- Carries the plastic cutting disc of a mower on its motor's shaft. Datum: the shaft's shoulder, measured downward.
- Shaft: 8 mm, 14.7 long below its 10 mm shoulder, with a key 2 wide that stands to 4.85 from the axis. An M4 thread in its end takes a screw and a 12 mm washer.
- A fixed guard, with a 24 mm hole, lies between 1.5 and 4 below the shoulder. Only what passes that hole may be there. Under the guard, on a 21 mm radius, hang three fixed screws: their 12 mm washers end 5 below the shoulder, their 7.6 mm heads 7.2 below.
- Disc: 3 thick, its top face 12.5 below the shoulder, with a 14.1 mm centre hole. Three 4.4 mm holes on a 23 mm circle, at 60°, 180° and 300° from the key, take M4 screws from below.
- 2500 rpm in both directions, up to about 0.6 N m when the motor brakes, with sudden blows from stones. The disc must run true.
- The disc is replaced in service, so its fastening must stand repeated use.
- Wet grass; 100,000 a year.

Plastic would creep under the clamped screws and its threads would wear, so the hub is metal. 6061 aluminium turns fast, resists wet grass and adds little to the spinning mass. It is turned and reamed from bar, then broached, drilled and tapped.

- **Length:** 15 mm on a 14.7 mm shaft, so the end washer presses the hub, not the shaft, and clamps it against the shoulder.
- **Upper boss:** 14 mm across, it passes the guard's hole with 5 mm free all round.
- **Flange:** 32 mm across and 6.5 thick, it starts 2 mm under the guard and 1 under the washers, and stays 1.2 inside the screw heads. The disc lies flat against it, and three M4 threads get its full thickness.
- **Centring:** below the flange, a 14 mm spigot 2.5 mm long enters the disc's 14.1 mm hole, so the screws don't have to centre it.
- **Key slot:** 2 mm wide, reaching 5 mm from the axis. Braking loads it with 0.6 / 0.004 = 150 N, which is little for the metal beside it.
- **Edges:** outer ones have 0.5 mm chamfers.

CAD program (build123d, mm):

```python
"""Disc hub. Heights run upward, and the shaft's shoulder lies at z = 52; the key points to +x."""

import math
from build123d import *

DRAFT = math.tan(math.radians(1))
HUB_CHAMFER = 0.5
DISC_Z = (36.5, 39.5)
HUB_R = 16
HUB_Z = (37, 46, 52)
HUB_PCD = 23
SPINDLE_D = 8
HUB_BOSS_D, KEY = 14, (2, 5)  # the key slot's width, and its reach from the axis
HUB_ANGLES = (60, 180, 300)


def outline(points, z=0.0, grow=0.0):
    """A polygon of corners (x, y, radius), counter-clockwise, with its sides moved out by grow."""
    corners = []
    for a, b, c in zip([points[-1], *points], points, [*points[1:], points[0]]):
        at = Vector(b[0], b[1], z)
        u, v = (at - Vector(a[0], a[1], z)).normalized(), (Vector(c[0], c[1], z) - at).normalized()
        turn = math.atan2(u.cross(v).Z, u.dot(v))
        out = Vector(u.Y + v.Y, -u.X - v.X).normalized()
        at += out * (grow / math.cos(turn / 2))
        r = b[2] + grow * math.copysign(1, turn) if len(b) > 2 and b[2] else 0
        reach = r * abs(math.tan(turn / 2))
        corners.append((at - u * reach, at - out * math.copysign(r / math.cos(turn / 2) - r, turn), at + v * reach, r))
    edges = []
    for (start, mid, end, r), after in zip(corners, [*corners[1:], corners[0]]):
        edges += [Edge.make_three_point_arc(start, mid, end)] if r else []
        edges += [Edge.make_line(end, after[0])] if (after[0] - end).length > 1e-4 else []
    return Wire(edges)


def prism(points, z0, z1, grow=0.0, draft=DRAFT, on=Plane.XY):
    """An outline drawn from z0 to z1, narrowing on its way by draft (a negative one widens it)."""
    if not draft:
        return on * Solid.extrude(Face(outline(points, z0, grow)), (0, 0, z1 - z0))
    return on * Solid.make_loft([outline(points, z0, grow), outline(points, z1, grow - draft * abs(z1 - z0))], ruled=True)


def turned(points, on=Plane.XY):
    """A profile of corners (r, z, radius), revolved about z."""
    return on * Solid.revolve(Plane.XZ * Face(outline(points)), 360, Axis.Z)


def box(x0, x1, y0, y1, r=0.0):
    (x0, x1), (y0, y1) = sorted((x0, x1)), sorted((y0, y1))
    return [(x0, y0, r), (x1, y0, r), (x1, y1, r), (x0, y1, r)]


def cut(*solids):
    add(list(solids), mode=Mode.SUBTRACT)


(z0, z1, z2), r, c = HUB_Z, HUB_BOSS_D / 2, HUB_CHAMFER
with BuildPart() as hub:
    add(turned([(SPINDLE_D / 2, z0), (r - c, z0), (r, z0 + c), (r, DISC_Z[1]), (HUB_R - c, DISC_Z[1]), (HUB_R, DISC_Z[1] + c), (HUB_R, z1 - c), (HUB_R - c, z1), (r, z1), (r, z2 - c), (r - c, z2), (SPINDLE_D / 2 + c, z2), (SPINDLE_D / 2, z2 - c)]))
    cut(prism(box(0, KEY[1], -KEY[0] / 2, KEY[0] / 2), z0 - 1, z2 + 1, 0, 0))
    with Locations((0, 0, z1)), PolarLocations(HUB_PCD / 2, len(HUB_ANGLES), HUB_ANGLES[0]):
        Hole(2)

result = hub.part
```
